- Carries the shaft of a grinder's table handwheel in front of the saddle, and goes into the saddle with the shaft already in it.
- Datum: the front face of the front bearing, measured backward along the axis.
- Saddle: a bore of 42 that begins at 105 and ends on a floor at 170. An M8 set screw enters it from below at 138.
- Bearings: two 6003 (35 across, 10 wide), their outer faces at 0 and 170.
- Between them a brake drum of 28 turns with the shaft. A brass pad, 6 across and 8 long, presses on it from above at 138.
- An M5 oil hole is wanted, to be reached with the quill in place.
- Load: 100 N at the handle, 80 in front of the datum.
- It must still slide out after years under the set screw. 300 a year.

A plain tube does all of this: 42 outside to fit the saddle, 170 long, with a seat of 35 x 10 for a bearing at each end. Between the seats the bore is 30. That forms the shoulders for the outer rings and clears the 28 drum by 1 all round.

The quill stands 105 out of the saddle. A 100 N push bends it there with 100 x 185 = 18.5 N m, only 3.5 N/mm² in this section, so the wall is set by the bearings.

At 138 a groove 10 wide and 0.5 deep runs round the outside. The set screw bites there, and its burr stays below the sliding surface. Opposite the screw, a 6.2 hole lets the brake pad through to the drum. The oil hole is at 90, in front of the saddle.

It is turned from C45 with chamfered ends, which lead it into the bore.

The part in build123d (millimetres):

```python
"""Quill. z = 0 is the brief's datum, but z points to the front, so that 138 behind it is z = -138; +y (BACK) is up."""

from build123d import *

RIGHT = (1, 0, 0)
BACK = (0, 1, 0)
CUT = Mode.SUBTRACT
SLIP = 0.02
QUILL_D = 42
QUILL_FRONT = -303
QUILL_L = 170
BRAKE_Y = -165
QUILL_NECK = (41, 10)
PAD_BORE = 6.2
BEARING_D = 35
BEARING_W = 10
LAND_D = 30


def aim(at, way, turn=0):
    """A place whose z points along way."""
    return Plane(at, x_dir=(0, 1, 0) if way[0] else (1, 0, 0), z_dir=way).location * Rot(0, 0, turn)


def outline(plane, points):
    """A closed sketch through (u, v) or (u, v, corner radius)."""
    with BuildSketch() as sketch:
        Polygon(*[p[:2] for p in points], align=None)
        for u, v, radius in [p for p in points if len(p) == 3 and p[2]]:
            fillet(sketch.vertices().sort_by_distance((u, v, 0))[0], radius)
    return plane * sketch.face()


def frame(u0, u1, v0, v1, radius=0):
    return [(u0, v0, radius), (u1, v0, radius), (u1, v1, radius), (u0, v1, radius)]


def bosses(places, way, d, length, mode=Mode.ADD):
    with Locations(*[aim(at, way) for at in places]):
        Cylinder(d / 2, length, align=(Align.CENTER, Align.CENTER, Align.MIN), mode=mode)


def holes(places, way, d, depth):
    bosses(places, way, d, depth, CUT)


def turned(profile, mode=Mode.ADD):
    """Revolves (diameter, z) or (diameter, z, corner radius) about Z."""
    revolve(outline(Plane.XZ, [(p[0] / 2, *p[1:]) for p in profile]), Axis.Z, mode=mode)


def bearing_bore(length):
    """Two seats for 6003 with a land between them, from the inner end to z = 0."""
    return [(BEARING_D + 1, -length), (BEARING_D, 0.5 - length), (BEARING_D, BEARING_W - length), (LAND_D, BEARING_W - length),
            (LAND_D, -BEARING_W), (BEARING_D, -BEARING_W), (BEARING_D, -0.5), (BEARING_D + 1, 0)]


BRAKE_Z, QUILL_PLUG_Z = QUILL_FRONT - BRAKE_Y, -90  # along the quill

d, (neck, wide) = QUILL_D - SLIP, QUILL_NECK
with BuildPart() as quill:
    turned([(d - 2, 0), (d, -1), (d, 1 - QUILL_L), (d - 2, -QUILL_L), *bearing_bore(QUILL_L)])
    turned(frame(neck, QUILL_D, BRAKE_Z - wide / 2, BRAKE_Z + wide / 2), CUT)  # takes the set screw's burr
    holes([(0, 0, BRAKE_Z)], BACK, PAD_BORE, QUILL_D)  # for the brake pad
    holes([(0, 0, QUILL_PLUG_Z)], RIGHT, 5, QUILL_D)  # oil hole

result = quill.part
```
